This cap closes the turning bell of a drone motor and carries the propeller. Depths are measured down from the propeller's seat.

- Propeller: four M4 screws on a 23 mm circle.
- Shaft: 12 mm, with a head 15 mm across and 2 mm thick whose top is level with the seat. The cap must lift the shaft by it.
- Steel magnet ring: 86 mm inside, 89 mm outside, its upper end at 7.5 mm. The magnets glued inside it reach up to 11.5 mm, and the cap must stay clear of them.
- Wave spring: 16 x 12.4 mm, 2.8 mm high, standing on a bearing ring at 12.5 mm.
- Fixed parts to clear: windings up to 8.5 mm, out to 78 mm diameter; a bearing tube of 29 mm up to 10 mm.
- 123 N of thrust, 5.2 N m, up to 4,230 rpm. Warm air must leave through the cap.
- Build 200 a year.

At 4,230 rpm the magnet ring must run true to the shaft. The cap is therefore turned from 6061-T6, with ring spigot and shaft bore cut in one chucking.

The spigot is 86.08 mm and the bore 11.97 mm, so both neighbours are pressed in. A 15.2 mm recess takes the shaft's head. Thrust pushes the cap up against that head, and does not rely on the press fit.

The seat is 34 mm across and 6.5 mm thick, enough for the M4 threads. From its edge the web thins from 4 to 2 mm at the rim, since thrust goes from the seat straight into the shaft's head and leaves the web only the ring and its torque, which spreads over a growing circle. Its underside clears the windings by 2 mm. A central boss of 18 mm reaches down to 9.7 mm, where it squeezes the wave spring to its fitted height.

Six curved vents just outside the seat let the air out. The corner under the rim takes balancing putty.

The part in FreeCAD (millimetres):

```python
"""Bell cap. Heights run up from z = 0, which lies 55.5 below the propeller's seat.
The finished bell is balanced to grade G 6.3, with putty in the corner of the room under the cap."""

import math
import FreeCAD as App
import Part
from FreeCAD import Vector

LEAD_IN = 0.5
BOSS_TOP = 10
BEARING_BORE = 12
BEARING_W = 6
BEARINGS_Z = (BOSS_TOP, 37)
BELL_D = 89
BELL_BORE = 86
BELL_TOP = 48
BELL_PRESS, SHAFT_PRESS = 0.08, 0.03
CAP_SPIGOT_Z, CAP_CEILING, CAP_RIM, CAP_CONE, CAP_TOP = 44.5, 49, 51, 53, 55.5
CAP_ROOM_D, CAP_BOSS_D, CAP_SEAT_D = 82, 18, 34
CAP_VENT = (24, 9, 6, 20)  # radius, width, count, arc
CAP_GROOVE = (49.2, 1.2, 0.3)  # height, width and depth of the groove round its rim
WAVE_SPRING = (16, 12.4, 2.8)
SHAFT_HEAD_D = 15
SHAFT_HEAD_H = 2
HUB_PCD = 23
Z = Vector(0, 0, 1)


def bore(starts, way, d, depth):
    """Holes that run from each start along way."""
    return [Part.makeCylinder(d / 2, depth, start, way) for start in starts]


def turned(points):
    """Revolves the half section (radius, height) about z."""
    corners = [Vector(r, 0, z) for r, z in points]
    face = Part.Face(Part.makePolygon(corners + corners[:1]))
    return face.revolve(Vector(0, 0, 0), Z, 360)


def at_z(points, z):
    return [Vector(x, y, z) for x, y in points]


def on_circle(r, count, start=45):
    return [(r * math.cos(math.radians(a)), r * math.sin(math.radians(a))) for a in (start + 360 / count * k for k in range(count))]


def kidneys(pattern, z, height, start=0):
    """Curved slots round the axis."""
    r, width, count, arc = pattern
    half = math.radians(arc / 2)
    c, s = math.cos(half), math.sin(half)
    inner, outer = r - width / 2, r + width / 2
    tip_x, tip_y = r * c - width / 2 * s, r * s + width / 2 * c
    edges = [
        Part.Arc(Vector(outer * c, -outer * s, z), Vector(outer, 0, z), Vector(outer * c, outer * s, z)),
        Part.Arc(Vector(outer * c, outer * s, z), Vector(tip_x, tip_y, z), Vector(inner * c, inner * s, z)),
        Part.Arc(Vector(inner * c, inner * s, z), Vector(inner, 0, z), Vector(inner * c, -inner * s, z)),
        Part.Arc(Vector(inner * c, -inner * s, z), Vector(tip_x, -tip_y, z), Vector(outer * c, -outer * s, z)),
    ]
    slot = Part.Face(Part.Wire([edge.toShape() for edge in edges])).extrude(Z * height)
    return [slot.rotated(Vector(0, 0, 0), Z, start + 360 / count * k) for k in range(count)]


HUB_SCREWS = on_circle(HUB_PCD / 2, 4)
CAP_BOSS_Z = BEARINGS_Z[1] + BEARING_W + WAVE_SPRING[2]
CAP_SPIGOT_R, CAP_BORE_R = (BELL_BORE + BELL_PRESS) / 2, (BEARING_BORE - SHAFT_PRESS) / 2
CAP_FACE = [(CAP_SEAT_D / 2 - LEAD_IN, CAP_TOP), (CAP_SEAT_D / 2, CAP_TOP - LEAD_IN), (CAP_SEAT_D / 2, CAP_CONE), (BELL_D / 2 - 1.5, CAP_RIM),
            (BELL_D / 2, CAP_RIM - 1)]
CAP_VEE = [(BELL_D / 2 - CAP_GROOVE[2] * (k == 0), CAP_GROOVE[0] + k * CAP_GROOVE[1] / 2) for k in (1, 0, -1)]
CAP_SPIGOT = [(BELL_D / 2, BELL_TOP + 0.3), (BELL_D / 2 - 0.3, BELL_TOP), (CAP_SPIGOT_R, BELL_TOP), (CAP_SPIGOT_R, CAP_SPIGOT_Z + LEAD_IN),
              (CAP_SPIGOT_R - LEAD_IN, CAP_SPIGOT_Z)]
CAP_BORE = [(CAP_BORE_R, CAP_TOP - SHAFT_HEAD_H - LEAD_IN), (CAP_BORE_R + LEAD_IN, CAP_TOP - SHAFT_HEAD_H),
            (SHAFT_HEAD_D / 2 + 0.1, CAP_TOP - SHAFT_HEAD_H), (SHAFT_HEAD_D / 2 + 0.1, CAP_TOP)]

underside = [(CAP_ROOM_D / 2, CAP_SPIGOT_Z), (CAP_ROOM_D / 2, CAP_CEILING), (CAP_BOSS_D / 2, CAP_CEILING), (CAP_BOSS_D / 2, CAP_BOSS_Z),
             (CAP_BORE_R, CAP_BOSS_Z)]
cap = turned(CAP_FACE + CAP_VEE + CAP_SPIGOT + underside + CAP_BORE)
cap = cap.cut(kidneys(CAP_VENT, CAP_CEILING, CAP_TOP - CAP_CEILING))
cap = cap.cut(bore(at_z(HUB_SCREWS, CAP_TOP), -Z, 4, CAP_TOP - CAP_CEILING))

result = cap
Part.show(result)
```
